- Brings a pool robot's suction from its underside close to the floor, over a wide strip, and joins it tightly to the filter basket above.
- Datum: centre of the intake opening, on the flat underside of the body, 34 mm above the floor.
- The opening is 177.8 × 27.8 mm, corner radius 7.9 mm, and narrows upward by 1° a side.
- The basket begins 16 mm up. Its inlet there is 176.8 × 26.8 mm and also narrows upward. The basket is often lifted out and put back.
- Two pegs, 5.6 mm thick and 2.1 mm long, stand down from the body 125 mm to each side, with a screw hole in each.
- Room lengthwise: 20 mm toward the robot's middle, 17.5 mm outward.
- When the robot settles, its tracks carry it on a plane 17 mm below the datum. The nozzle must not suck fast then.
- 10 m³/h, with leaves and grit. 24,000 a year.

One soft moulding can be skirt, duct and seal at once, so I choose TPE.

The mouth is 300 × 28 mm and lies 12 mm under the body. That leaves 5 mm above the plane of the tracks, so the nozzle can't close on the floor. Its walls are about 2.6 mm at the roof and thinner at the lip, and give way to stones. Outside it is 33 mm wide, within the room on both sides.

The neck, 174 × 24 mm inside with a 2 mm wall, passes the 10 m³/h at 0.7 m/s. It rises 24 mm and stands 8 mm inside the basket's inlet, 0.3 mm too large on each side. The water in it has more pressure than the filtered water round it, so the flow presses it tighter. A bevelled top edge guides the basket back on.

The 2.6 mm roof fits over the two pegs. They stop the screws' washers at 2.1 mm, so the soft sheet is pinched by a fifth and not crushed.

The model, in CadQuery:

```python
"""Nozzle. A soft skirt that brings the suction down to the floor. Its neck stands in the basket's chimney, and the flow presses it tight.

The origin is on the floor under the robot's middle: x runs across the robot, y outward to this nozzle, z up. The brief's datum is at (0, 104, 34)."""

import math
import cadquery as cq

DRAFT = 1
FLOOR_Z = 34
INTAKE_Y = 104
INTAKE_L = 174
INTAKE_W = 24
INTAKE_R = 6
NOZZLE, NOZZLE_Z, NOZZLE_WALL, NOZZLE_SCREW_X = (300, 28), 22, 2.6, 125  # its mouth stays above the tracks' lugs, so that it can't suck fast on the floor
NECK_Z = 58
NECK_WALL = 2
SPIGOT_D = 5.6


def slope(degrees):
    return math.tan(math.radians(degrees))


def outline(length, width, r):
    """A rectangle with corners of radius r."""
    return cq.Sketch().rect(length, width).vertices().fillet(r).reset()


def intake(grow, z0, z1, draft=DRAFT, size=(INTAKE_L, INTAKE_W)):
    """A block of this size at z0, which narrows by its draft on the way to z1."""
    length, width, r = size[0] + 2 * grow, size[1] + 2 * grow, INTAKE_R + grow
    less = abs(z1 - z0) * slope(draft)
    start = outline(length, width, r)
    end = outline(length - 2 * less, width - 2 * less, r - less)
    return (
        cq.Workplane("XY", origin=(0, INTAKE_Y, z0))
        .placeSketch(start, end.moved(cq.Location(cq.Vector(0, 0, z1 - z0))))
        .loft(ruled=True)
    )


roof, lead = FLOOR_Z - NOZZLE_WALL, NECK_Z - 1
nozzle = (
    intake(NOZZLE_WALL, FLOOR_Z, NOZZLE_Z, size=NOZZLE)
    .union(intake(NECK_WALL, FLOOR_Z, lead))
    .union(intake(NECK_WALL - (lead - FLOOR_Z) * slope(DRAFT), lead, NECK_Z, 40))
    .cut(intake(0, roof, NOZZLE_Z - 1, -DRAFT, NOZZLE))
    .cut(intake(0, roof, NECK_Z + 1))
)
nozzle = (
    nozzle.copyWorkplane(cq.Workplane("XY", origin=(0, INTAKE_Y, FLOOR_Z)))
    .pushPoints([(-NOZZLE_SCREW_X, 0), (NOZZLE_SCREW_X, 0)])
    .hole(SPIGOT_D)
)

result = nozzle
```
